- This part joins a small robot's elbow housing to the mount of its gripper.
- Datum: the elbow axis, with the forearm level.
- Housing: a flat underside 15.5 mm below the axis, its front end 39.1 mm ahead. It offers four 3.4 mm holes on a 14 mm circle, centred 20.2 mm ahead.
- Gripper mount: an upright flat face 43.2 mm ahead, with two M3 holes 7 mm either side of the centre line, 0.5 mm above the axis.
- A servo later covers the inside of the housing, so this joint is made first.
- Worst load: the elbow servo stalls at 1.0 N m with the fingertips on the bench. That is 6.4 N upward, 156 mm ahead of the axis.
- 1,000 a year, for indoor use.

One face is level and the other upright, so a single bend in sheet does the job. I use 2 mm 5052, laser-cut, 25 mm wide, with a 35 mm leg under the housing and a 30 mm flange in front of it. The hole pattern sits 23 mm from the flange's outer face, which puts that face at 43.2 mm and leaves 2.1 mm between flange and housing.

The flange sees 6.4 N x 113 mm = 720 N mm. Its weakest section is the row of holes, where 25 - 8 - 2 x 3.4 = 10.2 mm of width remains. The stress there is 720 / (10.2 x 2² / 6) = 106 MPa, below the yield of about 160 MPa.

Both faces carry the full servo-disc pattern: an 8 mm centre hole and four 3.4 mm holes. Corners are rounded to 3 mm, then the part is tumbled and anodised black.

The model, in build123d:

```python
"""Angle bracket. The origin is mid-width on the leg's underside, at the flange's outer face: 43.2 mm ahead of the elbow axis and 17.5 mm below it. y runs back toward the elbow, z up."""

from build123d import *

SHEET = 2
BEND_R = 2
M3_CLEAR = 3.4
HORN_PCD = 14  # standard 25T disc horn: four M3 holes
CENTRE_HOLE = 8
CORNER_R = 3
ANGLE_LEG, ANGLE_FLANGE, ANGLE_WIDE = 35, 30, 25
ANGLE_LEG_HOLES, ANGLE_FLANGE_HOLES = 23, 18


def folded(near, far, near_high, far_high=0):
    """Section of a folded strip, across X: a floor from near to far, with a flange of that height at each end (0: none)."""
    outside = [(near, near_high), (near, 0), (far, 0)] + ([(far, far_high)] if far_high else [])
    inside = [(near + SHEET, near_high), (near + SHEET, SHEET)] + ([(far - SHEET, SHEET), (far - SHEET, far_high)] if far_high else [(far, SHEET)])
    bends = slice(1, 3 if far_high else 2)
    with BuildSketch() as section:
        Polygon(*outside, *inside[::-1], align=None)
        for corners, radius in ((outside[bends], BEND_R + SHEET), (inside[bends], BEND_R)):
            fillet([section.vertices().sort_by_distance(corner)[0] for corner in corners], radius)
    return Plane.YZ * section.sketch


def horn_pattern(centre=CENTRE_HOLE, start=0):
    """A centre hole and four screw holes on the horn's circle."""
    with BuildSketch() as holes:
        Circle(centre / 2)
        with PolarLocations(HORN_PCD / 2, 4, start):
            Circle(M3_CLEAR / 2)
    return holes.sketch


with BuildPart() as bracket:
    extrude(folded(0, ANGLE_LEG, ANGLE_FLANGE), amount=ANGLE_WIDE / 2, both=True)
    fillet(bracket.edges().filter_by(Axis.Y).group_by(Axis.Z)[-1], CORNER_R)
    fillet(bracket.edges().filter_by(Axis.Z).group_by(Axis.Y)[-1], CORNER_R)
    with BuildSketch():
        with Locations((0, ANGLE_LEG_HOLES)):
            add(horn_pattern())
    extrude(amount=SHEET, mode=Mode.SUBTRACT)
    with BuildSketch(Plane.XZ):
        with Locations((0, ANGLE_FLANGE_HOLES)):
            add(horn_pattern())
    extrude(amount=-SHEET, mode=Mode.SUBTRACT)

result = bracket.part
```
